- Carries the stator and both bearings of a small outrunner that hangs under a drone's hub.
- Datum: the hub's seat and the motor axis; depths run downward.
- Hub: collar bore 9.2 mm, 0.6 deep, with a 2.9 mm gap at 0°. M1.4 screws at 60°, 180° and 300° on a 6.6 mm circle reach 1.4 deep.
- Bearings 1 x 3 x 1: outer faces at 0 and 5.4.
- Stator core: bore 3.94 with a flat 1.82 from the axis, facing 0°, at depth 3.0 to 5.1. Winding ends start at 2.2.
- Rotating bell, 10.5 mm across, starts at 2.2.
- Three leads, 0.9 mm each over their sleeves, leave side by side at 0° and get tugged.
- Loads: 3 mN·m of torque, 0.3 N of thrust, 80 N·mm of tilting in a crash.
- Indoor air; 200,000 a year.

Two bearings must share one axis, and the crash moment puts 80 / 4.4 = 18 N on each. I make flange and bearing tube in one piece of 6061 aluminium, turned from bar.

The bearing seats are 2.991 ±0.005 mm, a light press that stops the outer rings creeping round. Between them the bore narrows to 2.4 mm, which gives each ring a shoulder. The tube is 3.9 mm outside with a flat 1.8 mm from the axis, so the core can't turn. The wall over the lower bearing is 0.45 mm, and 0.30 at the flat. A 4.5 mm step stops the core at its depth.

The flange is 9 mm across and 1.4 thick, one screw diameter of thread. Two scallops lighten it. At 0° a milled tongue, 2.6 wide and 0.6 thick, runs out to 7.6 mm. The leads are sleeved to it, so a tug doesn't reach the winding, and it sets the motor's angle in the collar's gap.

The part in CadQuery (millimetres):

```python
"""Motor base. z = 0 is the top of the hub's plate, where the screw heads rest; the hub's seat, the datum, is at z = -1.6."""

import cadquery as cq

HUB_PLATE = 1.6
SCREW_CIRCLE = 6.6
BASE_D, BASE_TOP, BASE_UNDER = 9, -HUB_PLATE, -3
SCALLOP_R, SCALLOP_AT = 2.5, 5
TONGUE_END, TONGUE_W, TONGUE_T, TONGUE_ROUND, TONGUE_NOTCH, TONGUE_ROOT = 7.6, 2.6, 0.6, 0.5, 2.1, 4.4  # the leads are sleeved to it
STEP_D, TUBE_D, TUBE_BORE, TUBE_END = 4.5, 3.9, 2.4, -7
TUBE_FLAT = 1.8  # from the axis; it keys every lamination
BEARING_D = 3
BEARING_W = 1
BEARING_SEAT = BEARING_D - 0.009
STATOR_TOP = -4.6
LEAD_IN = 0.1
SCREW_D = 1.4

seat, bore = BEARING_SEAT / 2, TUBE_BORE / 2
base = (
    cq.Workplane("XZ")
    .polyline([
        (seat + LEAD_IN, BASE_TOP), (BASE_D / 2, BASE_TOP), (BASE_D / 2, BASE_UNDER), (STEP_D / 2, BASE_UNDER), (STEP_D / 2, STATOR_TOP),
        (TUBE_D / 2, STATOR_TOP), (TUBE_D / 2, TUBE_END + LEAD_IN), (TUBE_D / 2 - LEAD_IN, TUBE_END),
        (seat + LEAD_IN, TUBE_END), (seat, TUBE_END + LEAD_IN), (seat, TUBE_END + BEARING_W), (bore, TUBE_END + BEARING_W),
        (bore, BASE_TOP - BEARING_W), (seat, BASE_TOP - BEARING_W), (seat, BASE_TOP - LEAD_IN),
    ])
    .close()
    .revolve(360, (0, 0, 0), (0, 1, 0))
)

top = cq.Workplane("XY", origin=(0, 0, BASE_TOP))
scallops = top.polarArray(SCALLOP_AT, 120, 120, 2).circle(SCALLOP_R).extrude(BASE_UNDER - BASE_TOP)
screws = top.polarArray(SCREW_CIRCLE / 2, 60, 360, 3).circle(SCREW_D / 2).extrude(BASE_UNDER - BASE_TOP)
base = base.cut(scallops).cut(screws)

# The third scallop leaves a floor, which runs on as the tongue between two notches
scallop = cq.Workplane("XY", origin=(SCALLOP_AT, 0, BASE_TOP - TONGUE_T)).circle(SCALLOP_R).extrude(-2)
tongue = (
    cq.Workplane("XY", origin=(SCALLOP_AT - 1, 0, BASE_TOP - TONGUE_T))
    .box(TONGUE_END - SCALLOP_AT + 1, TONGUE_W, TONGUE_T, centered=(False, True, False))
    .edges("|Z and >X")
    .fillet(TONGUE_ROUND)
)
notch_y = (TONGUE_W + TONGUE_NOTCH) / 2
notches = (
    top.pushPoints([(TONGUE_ROOT + 2, -notch_y), (TONGUE_ROOT + 2, notch_y)])
    .slot2D(4 + TONGUE_NOTCH, TONGUE_NOTCH)
    .extrude(BASE_UNDER - BASE_TOP)
)
base = base.cut(scallop).union(tongue).cut(notches)

flat = cq.Workplane("XY", origin=(TUBE_FLAT, 0, TUBE_END)).box(1, TUBE_D, STATOR_TOP - TUBE_END, centered=(False, True, False))

result = base.cut(flat)
```
